This panel closes the right end of a table's drawer case and hangs it on the post. Sizes are down from the top's underside and sideways from the post's centre line.

- Post, outside, 47 mm wide: 12 mm dowels standing out 16 at 26 and 58 down; pilots for 4 x 50 countersunk screws 11 either side at 12 and 72 down.
- Top, 17 thick, 352 deep: tongues 7.7 to 8 thick, 10 long, flush underneath, to 153 each way. It swells 5 mm in depth.
- Rail tenon: 10 wide, 32 high, 108 down, passing through into the post.
- Back tenon: 8 wide, 60 high, 16 long, 162 rearward, 44 down.
- Drawer runner: 294 x 9.5, 8.5 thick, round-ended, 28 down, standing 7.3 proud; 2.5 x 20 screws 110 either side.

Load: 25 kg at the top's front edge. Seasons are damp and dry. 150 a year.

The joints set the size here, not bending. I use an oak board 24 mm thick: the back's mortise is 17.5 deep and still leaves 6.5 mm outside it. Grain runs front to back, so the length stays put while the top swells. The top's groove is 336 long, 15 mm beyond the tongues at each end.

The panel is 364 long. It reaches 135 mm down at the post, to surround the rail's slot, and sweeps up to 88 at the ends, where less is needed. It rises 27, which leaves a 10 mm lip above the top.

The panel swells in height, so the rail's slot has 1 mm spare above and below the tenon. The runner sits in a housing 1.2 deep that takes the drawer's weight off its screws. Dowel holes are blind, and the post's screws go in from inside, so no fixing shows outside. Both faces are routed, and the edges are rounded to 2 mm.

CAD program (CadQuery, mm):

```python
"""Right panel. Lies on its outer face, its rear end toward -x; y runs up from the top's underside, x from the post's centre line."""

import math

import cadquery as cq

WIDTH = 770
EASE = 2  # radius on the edges of the oak
FIT = 0.2  # room for glue in mortises and housings
PLAY = 0.5  # room of what slides or swings
POST = 47
MORTISE_ROOM = 1.5  # under a tenon's end
RELIEF_D = 3  # a fine drill clears the mortises' corners
CASE_H = 88
PANEL_T, PANEL_L, PANEL_UP, PANEL_DROP, PANEL_WAIST = 24, 364, 27, 135, 80
PANEL_SCREWS = [(y, z) for y in (-11, 11) for z in (-12, -72)]
DOWEL_Z, DOWEL_IN_PANEL = (-26, -58), 16  # glued into post and panel
DOWEL_D = 12
TONGUE_T = 8
TONGUE_L = 10
GROOVE_L = 336  # leaves the tongues room to move
RAIL_Z = -108
RAIL_TENON = (10, 32, PANEL_T + 28)  # passes through the panel and is glued in the post
RAIL_ROOM = 1  # above and below that tenon, so the panel can swell
BACK_T, BACK_TENON = 12, (8, 60, 16)
BEARER_T, BEARER_L, BEARER_X = 16, 320, 54  # one beside each drawer
HOUSING = 4  # depth of the bearers in the back
RUNNER_H, RUNNER_Z = 9.5, -28
RUNNER_SEAT, RUNNER_PLAY, RUNNER_SCREW = 1.2, 0.7, 110
RUNNER_SHORT = 1
FRONT_LIP = 12
BOX_W = 246
SIDE_GROOVE = 5
BIG_SCREW, SMALL_SCREW, SCREW_SINK = (4, 50, 4.5, 2.8), (2.5, 20, 2.8, 1.8), 0.3
SPAN = WIDTH - 2 * POST
INSIDE = SPAN - 2 * PANEL_T
BACK_Y = (BEARER_L + BACK_T) / 2 - HOUSING
RAIL_SLOT = (RAIL_TENON[0], RAIL_TENON[1] + 2 * RAIL_ROOM, PANEL_T)
OPENING = (INSIDE - BEARER_T) / 2 - BEARER_X
BOX_FROM = FRONT_LIP - BEARER_L / 2
RUNNER_L = -2 * (BOX_FROM + RUNNER_SHORT)
RUNNER_T = RUNNER_SEAT + (OPENING - BOX_W) / 2 + SIDE_GROOVE - RUNNER_PLAY


def mortise(at, tenon):
    """The room of a mortise in the panel's inner face, the tenon's height along y, with its corners cleared."""
    width, length = tenon[0] + FIT, tenon[1] + FIT
    depth = tenon[2] + MORTISE_ROOM
    inset = RELIEF_D * 2 / 3
    return (
        cq.Workplane("XY", origin=(*at, PANEL_T))
        .rect(width, length)
        .extrude(-depth)
        .rarray(width - inset, length - inset, 2, 2)
        .circle(RELIEF_D / 2)
        .extrude(-depth)
    )


def pilot_depth(screw, through):
    """Half a millimetre past the tip of a screw that comes through a piece of that thickness."""
    return screw[1] + SCREW_SINK - through + 0.5


def countersink_d(screw):
    return 2 * (screw[0] + SCREW_SINK)


def panel_outline():
    """A flowing lower edge of three tangent arcs, level in the middle and at both ends."""
    end = PANEL_L / 2
    waist_y = -PANEL_DROP + (PANEL_DROP - CASE_H) * PANEL_WAIST / end
    run, rise = end - PANEL_WAIST, -CASE_H - waist_y
    half_chord = math.hypot(run, rise) / 2
    # the middle of the outer arc
    mid_x = end - half_chord
    mid_y = -CASE_H - half_chord * math.tan(math.atan2(rise, run) / 2)
    return (
        cq.Workplane("XY")
        .moveTo(-PANEL_WAIST, waist_y)
        .threePointArc((0, -PANEL_DROP), (PANEL_WAIST, waist_y))
        .threePointArc((mid_x, mid_y), (end, -CASE_H))
        .lineTo(end, PANEL_UP)
        .lineTo(-end, PANEL_UP)
        .lineTo(-end, -CASE_H)
        .threePointArc((-mid_x, mid_y), (-PANEL_WAIST, waist_y))
        .close()
    )


def runner_housing(board, thick):
    """The board with a shallow housing and two pilot holes for a runner in its upper face"""
    housed = (
        board.copyWorkplane(cq.Workplane("XY", origin=(0, 0, thick)))
        .pushPoints([(0, RUNNER_Z)])
        .slot2D(RUNNER_L + FIT, RUNNER_H + FIT)
        .cutBlind(-RUNNER_SEAT)
    )
    return (
        housed.copyWorkplane(cq.Workplane("XY", origin=(0, 0, thick - RUNNER_SEAT)))
        .pushPoints([(x, RUNNER_Z) for x in (-RUNNER_SCREW, RUNNER_SCREW)])
        .hole(SMALL_SCREW[3], pilot_depth(SMALL_SCREW, RUNNER_T))
    )


rear = -1

inner = cq.Workplane("XY", origin=(0, 0, PANEL_T))
panel = (
    panel_outline()
    .extrude(PANEL_T)
    .edges("|Z and (<X or >X)")
    .fillet(EASE + 1)
    .faces("|Z")
    .edges()
    .fillet(EASE)
)
panel = (
    panel.copyWorkplane(inner)
    .pushPoints([(0, TONGUE_T / 2)])
    .slot2D(GROOVE_L, TONGUE_T + FIT)
    .cutBlind(-TONGUE_L - PLAY)
)
for at, tenon in (((0, RAIL_Z), RAIL_SLOT), ((rear * BACK_Y, -CASE_H / 2), BACK_TENON)):
    panel = panel.cut(mortise(at, tenon))
panel = (
    panel.copyWorkplane(inner)
    .pushPoints(PANEL_SCREWS)
    .cskHole(BIG_SCREW[2], countersink_d(BIG_SCREW), 90)
)
panel = (
    panel.copyWorkplane(cq.Workplane("XY"))
    .pushPoints([(0, z) for z in DOWEL_Z])
    .circle(DOWEL_D / 2)
    .cutBlind(DOWEL_IN_PANEL + PLAY)
)

result = runner_housing(panel, PANEL_T)
```
